Behind the cover glass of a webcam, a ring fills the space between the lens bezel and the glass's rim. Customers look straight at it. Distances are forward from the tilt axis, along the optical axis.

Requirements:
- Hide the inside of the head, with a fine radial texture instead of a smooth surface that mirrors lamps.
- Sit from behind against a ledge at 16 mm, in a pocket of 31.1 mm diameter. The ledge's opening is 27.6 mm.
- Let the lens bezel, 15.6 mm in diameter, pass from behind. The bezel's flange stops against this part at 13 mm.
- Stay behind the glass, whose back is at 17 mm.
- No load but the bezel's weight, the light push of the squeezed foam gasket behind it and parcel shocks; indoor temperatures.
- 100,000 a year.

The ledge is at 16 mm and the bezel's stop at 13 mm, so the ring becomes a shallow dish. Its face falls 2 mm from a radius of 13.8 mm to the bezel, a slope of 18°, and the wall is about 1 mm thick all the way. That brings its back to 13 mm, where a narrow flat meets the bezel's flange.

A flat rim of 31 mm diameter sits in the pocket with 0.05 mm of play a side and gives the bonding face. The bore is 15.7 mm, again 0.05 mm round the bezel.

For the texture, 60 ribs stand on the slope between radii of about 10.0 and 13.1 mm. Each is about 0.8 mm wide and 0.3 mm high at its outer end and fades into the face toward the lens. The pitch near that end is 2π × 12.7 / 60 = 1.33 mm, so about 0.5 mm stays clear between ribs. Less than half of each rib's round stands out, so the mould opens straight forward. Polycarbonate, injection moulded, takes the fine detail and the shocks.

CAD program (CadQuery, mm):

```python
"""Ribbed ring. z is the optical axis and runs backward from the tilt axis: 16 mm forward is z = -16."""

import math
import cadquery as cq

PLAY = 0.05  # between mouldings
DISH_R, DISH_Y, DISH_DEEP, RING_T = 13.8, -16, 2, 1
RING_R = 15.5
RIBS, RIB_R, RIB_D = 60, (9.6, 12.7), 1
BEZEL_R = 7.8


def tan(degrees):
    return math.tan(math.radians(degrees))


deep = DISH_Y + DISH_DEEP
slope = math.degrees(math.atan2(DISH_DEEP, DISH_R - BEZEL_R))
long, r = RIB_R[1] - RIB_R[0], RIB_D / 2

half = (
    cq.Sketch()
    .polygon([(0, -r), (r, -r), (0.3 * r, long), (0, long), (0, -r)])
    .vertices(">X")
    .fillet(0.9 * r)
)
rib = (
    cq.Workplane("XZ")
    .placeSketch(half)
    .revolve(360, (0, 0, 0), (0, 1, 0))
    .rotate((0, 0, 0), (0, 1, 0), slope - 90)
)
ribs = (
    cq.Workplane("XY", origin=(0, 0, DISH_Y + tan(slope) * (DISH_R - RIB_R[1]) + 0.2))
    .polarArray(RIB_R[1], 180 / RIBS, 360, RIBS)
    .eachpoint(lambda loc: rib.val().moved(loc))
)

ring = (
    cq.Workplane("XZ")
    .polyline([
        (BEZEL_R + PLAY, deep),
        (DISH_R, DISH_Y),
        (RING_R, DISH_Y),
        (RING_R, DISH_Y + RING_T),
        (DISH_R + 0.3, DISH_Y + RING_T),
        (BEZEL_R + 0.3, deep + RING_T),
        (BEZEL_R + PLAY, deep + RING_T),
    ])
    .close()
    .revolve(360, (0, 0, 0), (0, 1, 0))
    .union(ribs)
)

result = ring
```
